Oil splashes inside a robot's wrist gearbox, which is open on one flat side. A lid must close it and come off for gear inspection.

Datum: the tilt axis, where it meets that side; x ahead, y up.

- Openings: a round one, 84 mm across, at the datum, with two corners that widen it behind to x = -41 and 63 mm high; behind it a rounded one from x = -129 to -74, 74 mm high, with corners of 26 mm radius.
- M3 threads: four at radius 45.5 mm, at -90°, -30°, 30° and 90°; four more at (-62, ±43) and (-123, ±32).
- A 0.5 mm gasket lies between.
- Ahead and above, the housing's edge is about 49 mm from the axis. Stay within 52 mm there, and ahead of x = -150.
- No pressure but what warming brings. Coolant mist outside.
- It rides at the end of the arm, so keep it light.
- Each robot has one: 3,000 a year.

Both openings lie in one plane, so a flat plate closes them. Laser-cut 5052 aluminium is light, and a curved outline costs it no tool.

The plate follows the housing: a 49 mm radius round the axis, then straight flanks back to x = -136, where two corners of 36 mm radius round it off. The round end is flush with the housing's edge and can't catch on fixtures.

Thickness comes from the gasket. The M3 screws stand up to 64 mm apart, and between them only the plate's own stiffness presses the gasket down. At 3 mm it is 3.4 times as stiff as at 2 mm, for about 40 g more.

Round the gear opening the screws have little room. The eight holes are 3.4 mm, which leaves about 1.8 mm of plate outside the four there and as much sealing land inside. The rear opening comes nearer still: inside the two rearmost screws its rounded corners leave only about 1 mm of land. That is the narrowest part of the joint, and the first place to look for a leak.

The part in build123d (millimetres):

```python
"""Wrist cover."""

import math
from build123d import *

def polar(radius, angle):
    return radius * math.cos(math.radians(angle)), radius * math.sin(math.radians(angle))


CLEAR = {3: 3.4, 4: 4.5, 5: 5.5, 6: 6.6, 8: 9, 10: 11, 12: 13.5, 16: 18}
WRIST_DRUM = 100
WRIST_COVER_LENGTH, WRIST_COVER_THICK = 136, 3
WRIST_COVER_SCREWS = [polar(45.5, a) for a in (-90, -30, 30, 90)] + [(x, s * y) for x, y in ((-62, 43), (-123, 32)) for s in (-1, 1)]


def pierce(points, d):
    """Round holes in the sketch that is being drawn."""
    with Locations(*points):
        Circle(d / 2, mode=Mode.SUBTRACT)


def wrist_outline(rear, r, half, corner):
    """The wrist seen along its tilt axis, about that axis: a drum whose flanks run back to the forearm."""
    angle = math.degrees(math.atan2(half, rear) - math.acos(r / math.hypot(half, rear)))
    with BuildSketch() as outline:
        with BuildLine():
            Polyline(polar(r, angle), (rear, half), (rear, -half), polar(r, -angle))
            ThreePointArc(polar(r, -angle), (r, 0), polar(r, angle))
        make_face()
        fillet(outline.vertices().group_by(Axis.X)[0], corner)
    return outline.sketch


def wrist_plate(thick, *openings):
    with BuildPart() as cover:
        with BuildSketch():
            add(wrist_outline(-WRIST_COVER_LENGTH, WRIST_DRUM / 2 - 1, 47, 36))
            for points, d in ((WRIST_COVER_SCREWS, CLEAR[3]), *openings):
                pierce(points, d)
        extrude(amount=thick)
    return cover.part


result = wrist_plate(WRIST_COVER_THICK)
```
